- Turns under a toggle spring, and strikes a plastic rotor to snap a switch's contacts open or shut.
- Datum: cam axis on the face of the bracket that carries it; depth away from the bracket.
- Pivot: 6 mm stud with 2.2 mm between its head and the bracket.
- Stop: a fixed 7 mm round, 20 mm from the axis, must limit the swing to 108°.
- Drive pin: 4.5 mm tenon, radius 9, pointing away from that stop in mid-swing, on the bracket side.
- Spring: 2.3 mm wire, axis 9.7 mm deep, bearing 26 mm from the cam axis and 42° clockwise from the drive pin, seen from the bracket. Up to 224 N.
- Rotor: disc of 30 mm radius, face 16.2 mm deep. It is struck at the ends of a pocket whose floor is 20.0 mm deep, in line with the spring's hook.
- If a contact welds, about 4.6 N m passes to the rotor, from hand and spring together.
- 60,000 a year.

The spring's hook and the rotor's pocket lie on the same radius, so one bent arm serves both. The cam is a 2 mm stamping in 16MnCr5, case hardened to 55 HRC because its arm and fork take a blow at every operation, then zinc plated and baked.

The arm reaches 17.3 mm from the plate and enters the pocket by 3.2 mm, 0.6 mm short of its floor. It is 11 mm wide along the radius. The spring pulls against that width: 224 N x 7.6 mm gives about 42 MPa. The rotor loads it across its 2 mm thickness. There 4.6 N m at a mean radius of 26 mm is 177 N, or about 400 MPa at the root, which also calls for the hardened steel. The extra stress of the blow is to be tested.

An open fork in the plate spans the 7 mm stop and ends the swing after 54° each way. The 6.2 mm pivot hole runs freely on the stud. The pin's hole is 4.6 mm.

CAD program (build123d, mm):

```python
"""Cam. Its arm stands on +y.

z = 0 is the plate's face away from the bracket, 2.1 mm deep by the brief's datum; +z points to the bracket.
"""

from math import radians, sin, tan
from build123d import *

T = 1.2
HALF = 81
PIVOT_Z = 22.5
PLATE = 2
TIP_D = 7
STAND_OFF = 5
BRACKET_X = HALF - T - STAND_OFF - PLATE
CAM_X, SPRING_X = BRACKET_X - 0.1 - PLATE, 63.1
ROTOR_Z = 42.5
PIN_R = 9
STUD_D = 6
TENON_D = 4.5
PAST_OFF, PAST_ON, TILT = 62, 46, 50  # the cam rests this far past its dead centre at OFF and at ON; that centre's line leans by TILT from the line through stop and cam axis
CAM_SWING = (PAST_OFF + PAST_ON) / 2
ARM_MID = PAST_OFF - TILT - CAM_SWING  # the cam's arm in the middle of its swing
HOOK_R = 26
ARM_IN, ARM_ROOT, EYE_D = 4.5, 4, 4  # the spring's arms: width inside the hook, start of the bend, eye
CAM_R = 25
CAM_TOP = 32.5
DISC_X = 50.8
DISC_T = 5.8
POCKET = 3.8


def bent(points, t, radius):
    """Section of a strip bent along this middle line; one inside radius, or one for each bend."""
    radii = radius if isinstance(radius, list) else [radius] * (len(points) - 2)
    with BuildSketch() as section:
        for side in (Side.LEFT, Side.RIGHT):
            with BuildLine():
                FilletPolyline(points, radius=[r + t / 2 for r in radii])
                offset(amount=t / 2, side=side)
            make_face()
    return section.sketch


def sector(inner, outer, half_angle, margin):
    """Room about +y in which a pin of radius margin swings half_angle each way."""
    with BuildSketch() as room:
        reach, apex = 2 * outer, -margin / sin(radians(half_angle))
        wide = reach * tan(radians(half_angle))
        Polygon((0, apex), (wide, apex + reach), (-wide, apex + reach), align=None)
        Circle(outer, mode=Mode.INTERSECT)
        Circle(inner, mode=Mode.SUBTRACT)
        split(bisect_by=Plane.XZ, keep=Keep.BOTTOM)
        fillet(room.vertices(), 1)
    return room.sketch


def spring_arm(radius, edge, seat, length):
    """An arm bent square off a plate, with an eye on whose edge the spring's hook bears at this radius."""
    with BuildPart() as arm:
        with BuildSketch(Plane.XZ.offset(-edge)):
            add(bent([(ARM_ROOT + 2, PLATE / 2), (0, PLATE / 2), (0, -length)], PLATE, ARM_ROOT - PLATE / 2))
        extrude(amount=edge - radius + ARM_IN)
        with Locations((0, radius + EYE_D / 2, -seat)):
            Cylinder(EYE_D / 2, PLATE, rotation=(0, 90, 0), mode=Mode.SUBTRACT)
    return arm.part


slot = HOOK_R - ARM_IN - PLATE
with BuildPart() as cam:
    with BuildSketch():
        Circle(CAM_R)
        with BuildLine():
            FilletPolyline((0, 0), (CAM_R, 0), (16, CAM_TOP), (0, CAM_TOP), radius=3, close=True)
        make_face()
        with Locations((ARM_ROOT, slot)):
            Rectangle(2 * CAM_R, CAM_R, align=(Align.MAX, Align.MIN), mode=Mode.SUBTRACT)
        Circle(STUD_D / 2 + 0.1, mode=Mode.SUBTRACT)
        with PolarLocations(PIN_R, 1, 90 - ARM_MID):
            Circle(TENON_D / 2 + 0.05, mode=Mode.SUBTRACT)
        # the fork ends the swing on the 7 mm stop
        add(sector(ROTOR_Z - PIVOT_Z - TIP_D / 2 - 0.6, CAM_TOP, CAM_SWING, TIP_D / 2), rotation=180 - ARM_MID, mode=Mode.SUBTRACT)
    extrude(amount=PLATE)
    add(spring_arm(HOOK_R, CAM_TOP, CAM_X - SPRING_X, CAM_X - DISC_X - DISC_T + POCKET - 0.6))

result = cam.part
```
